The bezel is the front frame of a robot's head and holds its camera, status light and dark window. Heights are from the head's pivot, x from its centre, depths from the front face. The head shell behind is 128 mm wide, from −32 to 108 high, with 20 mm corners, and begins at depth 12. The camera, 100 × 20 × 25 mm with 9 mm corners, is centred at height 88 with its face 3.5 deep; two M3 screws enter its back at x ±22.5. The light, 45 × 70 × 7.5 mm, is centred at x −23.5, height 19, its face 0.5 deep. The window, 120 × 132 × 2 mm, lies flush on 0.5 mm tape, and is cut out round the camera and the light with 0.4 mm to each side. Four 2.9 mm tapping screws come from behind at x ±53, heights −18 and 64. Both devices need a lead to the rear. Build rate: 100 a year.

A frame with a deep camera box on its back would need a costly mould, which 100 a year does not repay. Sintered PA12 makes it in one piece, painted afterwards.

The window's recess is 2.5 mm deep, for pane and tape, inside a rim 3.7 mm wide that protects the pane's edge. The camera slides in from the front with 0.3 mm of play. Its box has 2.7 mm walls and a 3 mm back that takes the two screws. The light's pocket is 8 mm deep and leaves a 4 mm floor for gluing. An 8 mm hole behind each device passes its lead.

The tapping screws cut into 2.3 mm holes, 8 mm deep. These end 1.5 mm short of the window's recess, so nothing shows in front. The front edge is rounded to 3 mm and the rear edge has a 1.2 mm chamfer. A further opening, 32 × 82 mm, lies beside the light.

The part in CadQuery (millimetres):

```python
"""Head bezel. The origin is the head's pivot, with Z up; the front face is y = -88, and depths run toward +Y."""

import cadquery as cq

CLEAR = {2.5: 2.9, 3: 3.4, 4: 4.5, 5: 5.5, 6: 6.6, 8: 9, 10: 11}  # clearance holes, ISO 273


def holes(d, depth, y, places):
    """Drills at places (x, z), from y toward the front; a negative depth runs toward the back."""
    return cq.Workplane("XZ", origin=(0, y, 0)).pushPoints(places).circle(d / 2).extrude(depth)


def wider(box, by):
    return [(a - by, b + by) for a, b in box]


def prism(box, r, span):
    """A box in x and z with round corners, drawn out along Y."""
    (x0, x1), (z0, z1) = box
    return (
        cq.Workplane("XZ", origin=((x0 + x1) / 2, span[1], (z0 + z1) / 2))
        .rect(x1 - x0, z1 - z0)
        .extrude(span[1] - span[0])
        .edges("|Y")
        .fillet(r)
    )


FAR = 300
HEAD_HALF = 64
HEAD_Y = (-88, 30)
HEAD_Z = (-32, 108)
HEAD_R = 20
BEZEL_T = 12
FACE_RIM, FACE_T, TAPE_T, BEZEL_GROOVE = 4, 2, 0.5, 1.2
CAMERA_SLOT, LIGHT = ((-50, 50), (78, 98)), ((-46, -1), (-16, 54))  # in x and z
BEZEL_SCREWS = [(x, z) for x in (-53, 53) for z in (-18, 64)]
HEAD = ((-HEAD_HALF, HEAD_HALF), HEAD_Z)

DEPTH_CAMERA_L, CAMERA_SUNK = 25, 3.5
CAMERA_BACK = HEAD_Y[0] + CAMERA_SUNK + DEPTH_CAMERA_L
CAMERA_Z = sum(CAMERA_SLOT[1]) / 2
BEZEL_BACK = HEAD_Y[0] + BEZEL_T
FACE_INSET = FACE_RIM - 0.3

result = (
    prism(HEAD, HEAD_R, (HEAD_Y[0], BEZEL_BACK))
    .faces("<Y").edges().fillet(3)
    .faces(">Y").edges().chamfer(BEZEL_GROOVE)
    .cut(prism(wider(HEAD, -FACE_INSET), HEAD_R - FACE_INSET, (HEAD_Y[0], HEAD_Y[0] + FACE_T + TAPE_T)))
    .cut(prism(((12, 44), (-18, 64)), 6, (-FAR, FAR)))
    .union(prism(wider(CAMERA_SLOT, 3), 9 + 3, (BEZEL_BACK, CAMERA_BACK + 3)))
    .cut(prism(wider(CAMERA_SLOT, 0.3), 9 + 0.3, (-FAR, CAMERA_BACK)))
    .cut(prism(wider(LIGHT, 0.3), 6 + 0.3, (-FAR, HEAD_Y[0] + 8)))
    .cut(holes(8, -40, HEAD_Y[0], [(sum(LIGHT[0]) / 2, 20), (40, CAMERA_Z)]))  # for the leads
    .cut(holes(CLEAR[3], 3, CAMERA_BACK + 3, [(x, CAMERA_Z) for x in (-22.5, 22.5)]))
    .cut(holes(2.3, 8, BEZEL_BACK, BEZEL_SCREWS))
)
```
